- Forearm of a laser robot: carries the wrist and houses the two motors that drive it.
- Datum: wrist centre, x forward along the forearm, z along the wrist's bending axis.
- Rear joint at x = -625: six M6 on 94 mm, two 6 mm dowels, 50 mm cable way. The reducer's carrier has a 72 mm spigot; with the cable tube's collar it reaches 7 mm into the forearm.
- Wrist bearing round z: 100 mm outside, 13 mm wide, upper face at z = 81. A retainer on eight M4 on 108 mm holds it; below it sits a seal, 92 mm outside and 5 mm wide.
- The wrist swings below z = 59, up to 108 mm from its axis.
- Three drive mounts with meshing gears, each on screws and dowels. A motor plate (x = -196 to -186) and a gear block (-358 to -315), up to 118 mm wide, stand at z = 38; a pinion block (-156 to -62) stands at z = 78.
- A cable must pass from the rear to the wrist centre, apart from the gears' grease. The two motors' cables come in at the rear too.
- Load: 20 kg, 224 mm ahead of the centre; 200 N m peak twist.
- Fume and spatter. 60 a year.

Every kilogram here loads the joints behind, and the shape is a hollow with several seats, so I choose A356, sand cast over cores. At the rear face 196 N x 0.85 m = 167 N m causes only about 2 MPa. The 200 N m twist asks more just ahead of the motor plate, where the passage is open below: floor and walls, about 246 mm long in section and 10 mm thick, see 3 x 200 000 / (246 x 10²) = 24 MPa without the cover's help. Heat-treated to T6, A356 bears about 35 MPa of repeated shear. Stiffness and casting therefore set the walls, about 11 mm beside the motors.

The casting has two storeys. The wrist's cable runs in a passage round the centre line; the motors' cables branch off at the rear. Above it, a 12 mm floor carries the drives in a room that is open at the top, so they drop in from one side. A gasketed cover closes it at z = 92 on eleven M4 screws. That does not keep fume from the motors: their end of the room joins the passage at the rear, and the passage is open toward the wrist. Motors and plugs must therefore be sealed to IP67, and the wrist's cable sleeved.

The gears mesh across separate mounts, so their positions must agree. The bearing bore, the three seats and all their dowel holes are milled in one set-up. A milled recess round the motor plate lets a seal divide grease room from motors.

Two dowels at the rear set the forearm's centre and angle; the cored mouth stays clear.

CAD program (CadQuery, mm):

```python
"""Forearm."""

import math
import cadquery as cq

X, Y, Z = cq.Vector(1, 0, 0), cq.Vector(0, 1, 0), cq.Vector(0, 0, 1)
XZ = cq.Plane.named("XZ")
PITCH = {3: 0.5, 4: 0.7, 5: 0.8, 6: 1, 8: 1.25, 10: 1.5, 12: 1.75, 16: 2, 20: 2.5}
TAP_DRILL = {3: 2.5, 4: 3.3, 5: 4.2, 6: 5, 8: 6.8, 10: 8.5, 12: 10.2, 16: 14, 20: 17.5}
LEAD = 0.5
DRAFT = 1.5
PROUD = 0.2


def frame(at, way):
    """The plane of a face through at, whose normal looks out of the metal."""
    return cq.Plane(at, Y if abs(way.x) > 0.9 else X, way * -1)


def polar(r, angle, about=(0, 0)):
    return about[0] + r * math.cos(math.radians(angle)), about[1] + r * math.sin(math.radians(angle))


def spaced(count, first=0):
    return [first + 360 * k / count for k in range(count)]


def circle_of(at, way, pcd, angles):
    return [frame(at, way).toWorldCoords(polar(pcd / 2, a)) for a in angles]


def grid(xs, ys, zs):
    return [cq.Vector(x, y, z) for x in xs for y in ys for z in zs]


def both(v, about=0):
    return about - v, about + v


def oblong(length, width, r=0, about=(0, 0)):
    return [(about[0] + i * length / 2, about[1] + j * width / 2, r) for i, j in ((-1, -1), (1, -1), (1, 1), (-1, 1))]


# holes: (points, way, d, depth, m, thread); way: into the metal
def tapped(points, way, m, thread, through=False):
    return points, way, TAP_DRILL[m], thread if through else thread + math.ceil(2.5 * PITCH[m]), m, thread


def plain(points, way, d, depth):
    return points, way, d, depth, 0, 0


def dowelled(points, way, dowel):
    """Reamed seats for half the length of these dowels."""
    return plain(points, way, dowel[0], dowel[1] / 2 + 0.5)


def witness(p, way):
    """A drilled zero mark in the surface at p."""
    return plain([cq.Vector(p) - way], way, 3, 3)


J4_CARRIER_PCD = 94
FOREARM_BACK = -625
FOREARM_ROWS = [(-628, -56, 56, 57, 2), (-595, -54, 60, 58, 2.2), (-545, -48, 86, 65, 3.5), (-485, -46, 111, 68, 5), (-410, -46, 128, 68, 6), (-240, -46, 128, 68, 6),
                (-120, -46, 128, 70, 6), (-30, -46, 128, 78, 6), (80, -46, 128, 79, 6)]
FOREARM_NOSE, SEAM, COVER_END, FOREARM_FLOOR, LEDGE, WRIST_FACE = 79, 92, -492, 38, 81, 60
LABEL_PAD, LABEL_Y, LABEL_DRAFT = oblong(86, 58, 5, (-318, 44)), 69.5, 20
FOREARM_FACET = [(22, -50), (74, 12), (100, 12), (100, -50)]  # y, z
SCOOP = [(-268, -70), (-186, 22, 60), (-128, 56.5, 90), (120, 56.5), (120, -70)]  # x, z
PASSAGE = [(0, -39), (22, -38, 6), (52, 2, 8), (32, 25, 6), (0, 26)]  # y, z of one half
MOTOR_ROOM = [(-478, 41, 5), (-180, 41, 5), (-172, 50, 5), (-157, 54, 5), (-157, 81, 3), (-76, 81, 3), (-70, 84, 3), (-40, 84, 3), (-40, 140, 5), (-478, 140, 5)]  # x, z
REAR_ROOM = [(-606, -26, 26, 26, 2), (-585, -36, 44, 40, 2), (-545, -34, 74, 52, 2.2), (-505, -30, 85, 57, 2.3), (-470, -28, 86, 58, 2.3)]
ROOM_WIDE, GEAR_ROOM = 114, 126
ROLLER_RING, WRIST_SEAL, RETAINER_PCD = (70, 100, 13), (80, 92, 5), 108  # crossed roller bearing RB 7013
MOTOR_PLATE_X = (-196, -186)
BLOCK_SEAT = 78
EAR_BOLT = 49.5
# machined faces: (at, way, size, high); size: a diameter, or (length, width, corner radius)
FOREARM_SEAM_FACE, FOREARM_REAR_FACE = (((COVER_END + 100) / 2, 0, SEAM), -Z, (100 - COVER_END, 190, 0), 34), ((FOREARM_BACK, 0, 0), X, 130, 10)
FOREARM_FLOOR_FACE, FOREARM_LEDGE_FACE = ((-326, 0, FOREARM_FLOOR), -Z, (296, 110, 7), 54), ((-115, 0, BLOCK_SEAT), -Z, (110, 110, 10), SEAM - BLOCK_SEAT)
FOREARM_WRIST_FACE = ((0, 0, WRIST_FACE), Z, 216, 8)
GEAR_ROOM_FLOOR = ((0, 0, LEDGE - PROUD), -Z, GEAR_ROOM, SEAM - LEDGE + 1)
J5_BORE = [(ROLLER_RING[1], ROLLER_RING[2] - PROUD), (WRIST_SEAL[1], 19 - PROUD), (82, 25)]  # steps: (diameter, depth from the face)
FOREARM_MOUTH, FOREARM_DOWEL = (78, 9), (6, 16)  # cored clear of the carrier's spigot: two dowels, reamed in a jig that locates in the J5 bore, centre and clock the forearm; the carrier is ordered with a seat for one and a slot for the other
FOREARM_DOWELS = dowelled(circle_of((FOREARM_BACK, 0, 0), X, J4_CARRIER_PCD, spaced(2, 90)), X, FOREARM_DOWEL)
FOREARM_REAR_HOLES = tapped(circle_of((FOREARM_BACK, 0, 0), X, J4_CARRIER_PCD, spaced(6)), X, 6, 15)
COVER_PATTERN = [*grid((-440, -335, -230, -125), both(61.5), [SEAM]), *circle_of((0, 0, SEAM), -Z, 140, (-90, 0, 90))]
FOREARM_COVER_TAPS = tapped(COVER_PATTERN, -Z, 4, 10)
BULKHEAD_WIDE, BULKHEAD_TOP, BULKHEAD_R, BULKHEAD_GAP, BULKHEAD_X = 117.6, 108, 4, 0.2, sum(MOTOR_PLATE_X) / 2
BULKHEAD_SEAT = (26, BULKHEAD_WIDE + 2 * BULKHEAD_GAP, 7)
RETAINER_TAPS = tapped(circle_of((0, 0, LEDGE - PROUD), -Z, RETAINER_PCD, spaced(8, 22.5)), -Z, 4, 10)
BLOCK_DOWEL = (6, 16)
BLOCK_TAPS = tapped(grid((-128, -90), both(7.5), [BLOCK_SEAT]), -Z, 6, 12)
LEDGE_DOWELS = dowelled(grid((-71, -147), [0], [BLOCK_SEAT]), -Z, BLOCK_DOWEL)
PLATE_FOOT_Y, FLOOR_DOWEL = 50.5, (4, 12)
FLOOR_DOWELS = dowelled(grid([-210], both(PLATE_FOOT_Y), [FOREARM_FLOOR]) + grid([-337], both(44), [FOREARM_FLOOR]), -Z, FLOOR_DOWEL)
FLOOR_TAPS = [tapped(grid((-201, -219), both(PLATE_FOOT_Y), [FOREARM_FLOOR]), -Z, 4, 10), tapped(grid((-351, -330), both(EAR_BOLT), [FOREARM_FLOOR]), -Z, 5, 13)]
FOREARM_CLIP_HOLE = tapped([(-463, 50, FOREARM_FLOOR)], -Z, 4, 8)
FOREARM_PORTS = [tapped([(14, 78, 86)], -Y, 6, 18, True), tapped([(-170, 69, 58)], -Y, 6, 12, True)]  # grease in at the ring gears and out beside the spur wheels
FOREARM_REAR_MARK = witness((FOREARM_BACK + 5, FOREARM_ROWS[0][3], 0), -Y)
FOREARM_FRONT_MARK = witness((-74, 0, WRIST_FACE), Z)


def outline(corners, plane="XY"):
    """A closed wire through the corners, each rounded by its radius."""
    if sum(a[0] * b[1] - a[1] * b[0] for a, b in zip(corners, [*corners[1:], corners[0]])) < 0:
        corners = corners[::-1]
    points, bends = [cq.Vector(c[0], c[1]) for c in corners], []
    for k, corner in enumerate(corners):
        p, r = points[k], corner[2] if len(corner) > 2 else 0
        if not r:
            bends.append((p,))
            continue
        a, b = (points[k - 1] - p).normalized(), (points[(k + 1) % len(points)] - p).normalized()
        half = math.acos(max(-1, min(1, a.dot(b)))) / 2
        bends.append((p + a * (r / math.tan(half)), p + (a + b).normalized() * (r / math.sin(half) - r), p + b * (r / math.tan(half))))
    start = bends[-1][-1]
    path = cq.Workplane(plane).moveTo(start.x, start.y)
    for before, bend in zip(bends[-1:] + bends, bends):
        if (bend[0] - before[-1]).Length > 1e-6:
            path = path.lineTo(bend[0].x, bend[0].y)
        if len(bend) > 1:
            path = path.threePointArc(bend[1], bend[2])
    return path.close()


def spun(profile, axis=Z, at=(0, 0, 0)):
    """A solid of revolution from (radius, place along the axis, corner radius)."""
    across = frame(at, axis).xDir
    return outline(profile, cq.Plane(at, across, across.cross(axis))).revolve(360, (0, 0), (0, 1))


def drill(*patterns):
    """The holes of these patterns, as solids."""
    holes = cq.Workplane()
    for points, way, d, depth, m, thread in patterns:
        steps = [(m, thread)] if thread else []
        steps += [(d, depth)] if thread < depth else []
        over = 1 if thread == depth else 0
        profile = [p for (wide, deep), start in zip(steps, [0] + [s[1] for s in steps]) for p in ((wide / 2, start), (wide / 2, deep + over))]
        for p in points:
            holes.add(spun([(0, 0), *profile, (0, profile[-1][1])], way, p))
    return holes


def bore(at, way, steps):
    """A stepped bore with a lead-in at its mouth."""
    profile = [p for (d, deep), start in zip(steps, [0] + [s[1] for s in steps]) for p in ((d / 2, start), (d / 2, deep))]
    r = steps[0][0] / 2
    return spun([(0, 0), (r + LEAD, 0), (r, LEAD), *profile[1:], (0, profile[-1][1])], way, at)


def face_off(at, way, size, high):
    """What is milled away above a machined face."""
    plane = frame(at, way)
    area = outline(oblong(*size), plane) if isinstance(size, tuple) else cq.Workplane(plane).circle(size / 2)
    return area.extrude(high)


def shrunk(corners, by):
    """The same outline, moved inward."""
    points, out = [cq.Vector(c[0], c[1]) for c in corners], []
    hand = math.copysign(1, sum(a.cross(b).z for a, b in zip(points, points[1:] + points[:1])))
    for before, p, after, corner in zip(points[-1:] + points, points, points[1:] + points[:1], corners):
        a, b = (Z.cross(w.normalized()) * hand for w in (p - before, after - p))
        p = p + (a + b) * (by / (1 + a.dot(b)))
        out.append((p.x, p.y, corner[2] - by * math.copysign(1, a.cross(b).z * hand)))
    return out


def drafted(corners, plane, half, draft=DRAFT):
    """A cast pad that tapers both ways from the parting plane."""
    wires = [outline(shrunk(corners, abs(z) * math.tan(math.radians(draft))), plane).val().moved(cq.Location(plane.zDir * z)) for z in (-half, 0, half)]
    return cq.Solid.makeLoft(wires, True)


def crowned(corners, plane, half, shift):
    """A prism across the parting plane whose two ends are shifted, so that its working face has draft."""
    wire = outline(corners, plane).val()
    lean = shift * (half * math.tan(math.radians(DRAFT)))
    return cq.Solid.makeLoft([wire.moved(cq.Location(plane.zDir * (s * half) + lean * abs(s))) for s in (-1, 0, 1)], True)


def link_section(x, y0, y1, half, n, slope):
    """A full, rounded section at x: y0 to y1 on the parting, half to each side of it; n: 2 an ellipse, 6 nearly square."""
    y, wide, edges = (y0 + y1) / 2, (y1 - y0) / 2, []
    for high in (half, -half):
        lean, turns = min(slope * half, 0.6 * wide), [k * math.pi / 400 for k in range(401)]
        rise = [abs(math.sin(t)) ** (2 / n) if 0 < k < 400 else 0 for k, t in enumerate(turns)]
        fine = [cq.Vector(x, y + (wide - lean * r) * math.copysign(abs(math.cos(t)) ** (2 / n), math.cos(t)), high * r) for t, r in zip(turns, rise)]
        run = [0]
        for a, b in zip(fine, fine[1:]):
            run.append(run[-1] + (b - a).Length)
        points, i = [fine[0]], 0
        for k in range(1, 16):
            s = run[-1] * k / 16
            while run[i + 1] <= s:
                i += 1
            points.append(fine[i] + (fine[i + 1] - fine[i]) * ((s - run[i]) / (run[i + 1] - run[i])))
        points.append(fine[-1])
        ways = [cq.Vector(0, -lean, way * high).normalized() * (run[-1] / 16) for way in (1, -1)]
        edges.append(cq.Edge.makeSpline(points, tangents=ways, parameters=[float(k) for k in range(17)], scale=False))
    return cq.Wire.assembleEdges(edges)


def evened(rows, count=24):
    """Rows at even steps, on curves that pass through the given ones and never overshoot them."""
    steps = [math.hypot(b[0] - a[0], max(abs(v - u) for u, v in zip(a[1:4], b[1:4]))) for a, b in zip(rows, rows[1:])]
    rates = [[(v - u) / h for u, v in zip(a, b)] for a, b, h in zip(rows, rows[1:], steps)]
    slopes = [rates[0], *([2 * p * q / (p + q) if p * q > 0 else 0 for p, q in zip(a, b)] for a, b in zip(rates, rates[1:])), rates[-1]]
    out = []
    for i in range(count):
        s, k = i * sum(steps) / (count - 1), 0
        while k < len(steps) - 1 and s > steps[k]:
            s, k = s - steps[k], k + 1
        t, h = s / steps[k], steps[k]
        out.append([(1 + 2 * t) * (1 - t) ** 2 * a + t * (1 - t) ** 2 * h * p + t * t * (3 - 2 * t) * b + t * t * (t - 1) * h * q for a, b, p, q in zip(rows[k], rows[k + 1], slopes[k], slopes[k + 1])])
    return out


def link_body(rows, plane, count=24, nose=0):
    """A smooth solid through the rows, along the plane's x; nose rounds its far end in plan."""
    if nose:
        x, y0, y1, half, n = rows[-1]
        rows = rows[:-1] + [(x - nose * (1 - math.sqrt(1 - f * f)), y0, y1 - 24 * (1 - f) ** 2, half * f, n) for f in (1, 0.99, 0.97, 0.93, 0.87, 0.8, 0.7, 0.6, 0.5, 0.4, 0.3, 0.2, 0.12)]
    return cq.Solid.makeLoft([link_section(*r, math.tan(math.radians(2))).moved(cq.Location(plane)) for r in evened(rows, count)])


def side_plane(y):
    """x, z outlines at this y; the normal looks to -y."""
    return cq.Plane.named("XZ", (0, y, 0))


def forearm_skin():
    """Forearm and cover as one body."""
    skin = cq.Workplane(obj=link_body(FOREARM_ROWS, XZ, 40, FOREARM_NOSE))
    for s in (-1, 1):
        facet = [(s * y, z) for y, z in FOREARM_FACET]
        wires = [outline(facet, cq.Plane.named("YZ", (x, s * out, -out))).val() for x, out in ((-612, 8), (-570, 0), (-150, 0))]
        skin = skin.cut(cq.Solid.makeLoft(wires, True))
    return skin.cut(crowned(SCOOP, XZ, 90, cq.Vector(-1, 0, 0.8)))


def forearm_casting():
    skin = forearm_skin().cut(crowned([(COVER_END + 5, SEAM + 4), (120, SEAM + 4), (120, 160), (COVER_END + 5, 160)], XZ, 90, cq.Vector(-1, 0, -1)))
    for s in (-1, 1):
        skin = skin.union(drafted(LABEL_PAD, side_plane(s * (LABEL_Y - 5)), 5, LABEL_DRAFT))
    skin = skin.union(spun([(0, FOREARM_BACK - 6), (54, FOREARM_BACK - 3.5), (54, FOREARM_BACK), (0, FOREARM_BACK)], X))

    mouth, floor = FOREARM_MOUTH[0] / 2, FOREARM_BACK + FOREARM_MOUTH[1]
    core = (
        outline(PASSAGE + [(-y, *rest) for y, *rest in PASSAGE[-2:0:-1]], cq.Plane.named("YZ", (-500, 0, 0)))
        .extrude(360)
        .cut(outline([(-150, 0), (-153, 60), (-100, 60), (-100, -60), (-153, -60)]).extrude(60, both=True))
        .union(link_body(REAR_ROOM, XZ, 12))
        .union(drafted(MOTOR_ROOM, XZ, ROOM_WIDE / 2))
        .union(spun([(0, -666), (mouth, -665), (mouth, floor, 2), (24.5, floor), (24.5, -590), (0, -590)], X))
    )
    j5_core = spun([(0, 28), (37, 30), (37, 125), (0, 127)])
    return skin.cut(core).cut(j5_core)


def bulkhead_seat():
    """What the bull-nosed mill takes out of forearm and cover."""
    return (
        outline(oblong(*BULKHEAD_SEAT, (BULKHEAD_X, 0)), cq.Plane.named("XY", (0, 0, FOREARM_FLOOR)))
        .extrude(BULKHEAD_TOP + BULKHEAD_GAP - FOREARM_FLOOR)
        .faces("<Z or >Z")
        .edges()
        .fillet(BULKHEAD_R)
    )


forearm = forearm_casting()
for flat in (FOREARM_SEAM_FACE, FOREARM_REAR_FACE, FOREARM_FLOOR_FACE, FOREARM_LEDGE_FACE, FOREARM_WRIST_FACE, GEAR_ROOM_FLOOR):
    forearm = forearm.cut(face_off(*flat))
forearm = forearm.cut(bore((0, 0, LEDGE - PROUD), -Z, J5_BORE)).cut(bulkhead_seat())
forearm = forearm.cut(drill(FOREARM_DOWELS, LEDGE_DOWELS, FLOOR_DOWELS))
forearm = forearm.cut(drill(FOREARM_REAR_HOLES, FOREARM_COVER_TAPS, RETAINER_TAPS, BLOCK_TAPS, *FLOOR_TAPS, FOREARM_CLIP_HOLE, *FOREARM_PORTS, FOREARM_REAR_MARK, FOREARM_FRONT_MARK))

result = forearm
```
